- Balances a cup that orbits at 2.25 mm radius, at up to 3,000 rpm.
- Datum: axis of the hub that it sits on, z = 0 at the hub's lower end; mm. The motor's axis lies at y -2.25.
- Balance needed: 110 to 145 g mm about the motor's axis, towards -y.
- Hub: 13.95 across, 11 high, with a cross hole towards +y at z 6.5.
- Through that hole an M4 x 12 set screw must press on the motor shaft's flat, and hold this part as well.
- Room: from z 1 to z 11.5, and within 19.5 of the motor's axis. As high as possible, close to the cup.
- Dry indoor air.
- 8,000 a year.

The balance has to come from a small space, so the part is steel. With one outline and one thickness it can be pressed and sintered, which suits 8,000 a year.

A sector of 17.5 mm radius and 150° about the motor's axis puts the mass opposite the orbit and keeps 2 mm inside the allowed circle. A ring of 11 mm radius closes round the hub. At 8 mm thick and about 6.8 g/cm³ the offset is roughly 140 g mm: 1.4 × 10⁻⁴ kg m × 314² = 14 N at 3,000 rpm.

It sits from z 2.5 to z 10.5, near the top of its room, to keep the couple with the cup small.

The bore is sized to 14 mm, a slide fit on the hub. The M4 thread runs through the ring's 4 mm wall, 5.7 turns. Tightening the screw on the shaft pulls this ring against the hub, so one screw clamps all three.

CAD program (build123d, mm):

```python
"""Counterweight, from the hub's axis; z = 0 is its own lower face, 2.5 above the hub's lower end."""

from build123d import *

THROW = 2.25
HUB_D = 14
WEIGHT_R = 17.5
WEIGHT_ANGLE = 150
WEIGHT_T = 8
WEIGHT_RING_R = 11
UP = (Align.CENTER, Align.CENTER, Align.MIN)


def weight_outline():
    with BuildSketch() as outline:
        with BuildLine():
            rim = CenterArc((0, -THROW), WEIGHT_R, -90 - WEIGHT_ANGLE / 2, WEIGHT_ANGLE)
            Polyline(rim @ 1, (0, -THROW), rim @ 0)
        make_face()
        Circle(WEIGHT_RING_R)
        fillet([v for v in outline.vertices() if v.Y < -THROW], 2)
    return outline.sketch


with BuildPart() as weight:
    extrude(weight_outline(), WEIGHT_T)
    Hole(HUB_D / 2)
    with Locations(Pos(0, 0, WEIGHT_T / 2) * Rot(-90, 0, 0)):
        Cylinder(2, WEIGHT_R, align=UP, mode=Mode.SUBTRACT)  # M4: the set screw clamps weight, hub and shaft together

result = weight.part
```
